Under the heater of a vacuum furnace, three reflecting discs 3 mm apart turn heat back from the base plate yet let gas be pumped out; 120 a year are needed, and the top one faces wire at up to 1,650 °C. Each lies in a 41.2 mm bore, held at its rim between rings 40.8 mm outside and 40.4 mm inside. Taking angles from the line that runs from the centre midway between the heater's terminals, ceramic tubes of 3 mm pass through at 18 mm radius and ±7.5°, two of 2 mm stand 1.6 mm to either side of the centre, square to that line, and the base plate has 5 mm pump-out holes at 14 mm radius and 30°, 150° and 270°.

Gas must find a way through the stack and light must not. One disc does both, because turning it over moves its pump-out holes.

It has three 5 mm holes at 14 mm radius, in the base plate's own pattern. Turned over, they land 60° away, with 9 mm of metal between the edges of one disc's holes and the next one's. The holes for the ceramic tubes are symmetrical about the terminal line, so they fit either way up. The discs are stacked alternately, starting with a turned one above the base plate.

Tantalum stands the heat and has a very low vapour pressure. The disc is laser-cut from 0.2 mm foil, since it carries only the weight of the stack above it, at the rim. It is 41 mm across, 0.2 mm under the bore. The tube holes are 3.4 and 2.4 mm, which leaves 0.4 mm of play for growth and stacking error.

The part in build123d (millimetres):

```python
"""Base shield. The line from the centre midway between the heater's terminals points to -X, so angles here are the brief's plus 180 degrees."""

from math import cos, radians, sin
from build123d import *

POWER_PORT, SENSOR_PORT, SPARE_PORT = PORTS = 180, 60, 300
CAN_FOIL = 0.2
STACK_D = 41
RUNS = 24
RUN_R = 18
SHIELD_PLAY = 0.4
VENT_D, VENT_R, VENT_ANGLES = 5, 14, (90, 210, 330)  # pump-out holes, staggered from shield to shield
RUN_START = POWER_PORT + 180 / RUNS
HEATER_BUSH, SENSOR_BUSH = (3, 1.6, 25), (2, 0.7, 15)
TWIN_PITCH = 3.2
UP = (Align.CENTER, Align.CENTER, Align.MIN)


def spot(r, angle, z=0):
    return Vector(r * cos(radians(angle)), r * sin(radians(angle)), z)


TAILS = [spot(RUN_R, RUN_START - 360 / RUNS), spot(RUN_R, RUN_START)]
SENSOR_PLACES = [Vector(0, side * TWIN_PITCH / 2) for side in (1, -1)]
VENT_PLACES = [spot(VENT_R, a) for a in VENT_ANGLES]

with BuildPart() as shield:
    Cylinder(STACK_D / 2, CAN_FOIL, align=UP)
    for places, d in [(TAILS, HEATER_BUSH[0] + SHIELD_PLAY), (SENSOR_PLACES, SENSOR_BUSH[0] + SHIELD_PLAY), (VENT_PLACES, VENT_D)]:
        with Locations(places):
            Hole(d / 2)

result = shield.part
```
